Behind the shoulder joint of a robot arm, this piece gives the swinging upper-arm yoke its second support. Measured from the joint's axis, with x along the arm and z = 0 on the yoke's rear edge, it holds a thin ball bearing of 50 × 62 × 6 mm whose front face lies at z = 0, and it joins the yoke at four M3 threads at x = 62, y = ±7 and ±21, where the yoke is 50 mm wide and ends at x = 65. Holding 3 kg loads the bearing with up to 580 N along the arm at full reach, or 250 N across it with the elbow bent; a cable also passes at x = 51.5, y = 18 in a grommet for an 8 mm hole, and 100 pieces are needed a year for indoor use.

The bearing has to end up on an axis that the main joint already sets. I therefore bore its seat to 62.02 mm and leave clearance in the four 3.4 mm screw holes. The bearing finds the place, the screws are tightened, and the outer ring is bonded.

The piece is milled from 6061-T6 plate, 7 mm thick: the seat is 6.3 mm deep and leaves a 0.7 mm lip behind the ring. A 68 mm head leaves 3 mm of wall round the seat. From there large fillets run into an arm 50 mm wide, matching the yoke.

A cross slot of 29 × 17 mm saves about 8 g. The legs beside it stay far stronger than the ring round the seat, whose two 3 mm walls take 580 / (2 × 3 × 6.3) = 15 MPa. The cable hole keeps 2 mm of metal to the slot and 3 mm to the edge.

The model, in CadQuery:

```python
"""Shoulder rear cheek. The bearing centres it before its screws are tightened, and floats in it until the bond sets."""

import math
import cadquery as cq

J2_TO_J3 = 125
FLOAT = 0.02  # play of a floating bearing's seat: the ring finds its place along it, and is bonded there
LEAD = 0.3
CLEARANCE = {1.6: 1.8, 2: 2.3, 2.5: 2.8, 3: 3.4, 4: 4.5, 5: 5.5, 8: 9}

DISC = 62
HEAD = DISC + 6  # of the link on the output
SLEEVE_LENGTH = 60
END, HALF, WINDOW, BASE = J2_TO_J3 - SLEEVE_LENGTH, 25, (43, 17, 29), 6
PORT = 8
CHEEK_PORT = (51.5, 18)
REAR_CHEEK, REAR_CHEEK_SCREWS, IDLER_BEARING = 7, (-21, -7, 7, 21), (50, 62, 6)  # bearing 6710
IDLER_SEAT = IDLER_BEARING[1] + FLOAT, IDLER_BEARING[2] + 0.3  # diameter and depth


def cheek_outline(head, half, end):
    """A round head on the joint's axis, with an arm along +X."""
    r, blend = head / 2, head
    blend_x = math.sqrt((r + blend) ** 2 - (half + blend) ** 2)
    x, y = (c * r / (r + blend) for c in (blend_x, half + blend))
    return (
        cq.Workplane("XY")
        .moveTo(end, -half)
        .lineTo(blend_x, -half)
        .tangentArcPoint((x, -y), relative=False)
        .threePointArc((-r, 0), (x, y))
        .tangentArcPoint((blend_x, half), relative=False)
        .lineTo(end, half)
        .close()
    )


def rear_cheek_screws():
    return [(END - BASE / 2, y) for y in REAR_CHEEK_SCREWS]


seat, width = IDLER_SEAT

# head and arm, with the bearing's seat and its lead-in
part = (
    cheek_outline(HEAD, HALF, END)
    .extrude(-REAR_CHEEK)
    .faces(">Z")
    .workplane(origin=(0, 0, 0))
    .cboreHole(seat - 2 * 1.5, seat, width)
    .faces(">Z")
    .edges(cq.selectors.RadiusNthSelector(0))
    .chamfer(LEAD)
)

# window, screws and port
part = (
    part.faces(">Z")
    .workplane(origin=(0, 0, 0))
    .pushPoints([(WINDOW[0], 0)])
    .slot2D(WINDOW[2], WINDOW[1], 90)
    .cutThruAll()
    .faces(">Z")
    .workplane(origin=(0, 0, 0))
    .pushPoints(rear_cheek_screws())
    .hole(CLEARANCE[3])
    .faces(">Z")
    .workplane(origin=(0, 0, 0))
    .pushPoints([CHEEK_PORT])
    .hole(PORT)
)

result = part
```
